- Fairs and closes the rear end of a tubular boom on an unmanned aircraft.
- The boom is aluminium, 80 mm outside and 74 mm inside, cut square. Its last 250 mm is empty inside.
- The boom's air warms and cools with sun and cable heat and must be able to breathe.
- Airflow: 150 km/h from ahead. No other load.
- Space behind the boom: 150 mm.
- Rain and sun.
- Number needed: 40 a year.

Nothing pulls on this piece but air, so it can be a thin hollow plug. The outside starts flush with the boom at 80 mm and curves in over 100 mm to an 8 mm tip.

A spigot 20 mm long and 73.8 mm across goes into the tube, leaving 0.1 mm all round for glue. Its wall is 3 mm, and its end is chamfered so that it starts easily. Powder printing holds only about 0.3 mm either way on this width, so a spigot can come out at 74.1 mm and not enter the tube. Measure each one, and sand a thick one down to 73.8 mm before gluing.

A 4 mm hole through the tip lets the boom breathe. It points aft, so rain is not driven in.

At 40 a year I print it in PA12 powder. The curved cavity comes without a core or a mould, and loose powder falls out through the wide front end. Paint covers it against the sun.

The model, in FreeCAD:

```python
"""Tail cone."""

import FreeCAD as App
import Part
from FreeCAD import Vector

BOOM_D = 80
BOOM_WALL = 3

bore = BOOM_D / 2 - BOOM_WALL - 0.1

spigot = Part.makePolygon([
    Vector(BOOM_D / 2, 0, 0),
    Vector(bore, 0, 0),
    Vector(bore, 0, -18),
    Vector(bore - 1, 0, -20),
    Vector(bore - 3, 0, -20),
    Vector(bore - 3, 0, 0),
])
inner = Part.Arc(Vector(bore - 3, 0, 0), Vector(26, 0, 52), Vector(2, 0, 96)).toShape()
vent = Part.makePolygon([Vector(2, 0, 96), Vector(2, 0, 100), Vector(4, 0, 100)])  # vent
outer = Part.Arc(Vector(4, 0, 100), Vector(30, 0, 54), Vector(BOOM_D / 2, 0, 0)).toShape()

profile = Part.Face(Part.Wire(spigot.Edges + [inner] + vent.Edges + [outer]))
cone = profile.revolve(Vector(0, 0, 0), Vector(0, 0, 1), 360)

result = cone
Part.show(result)
```
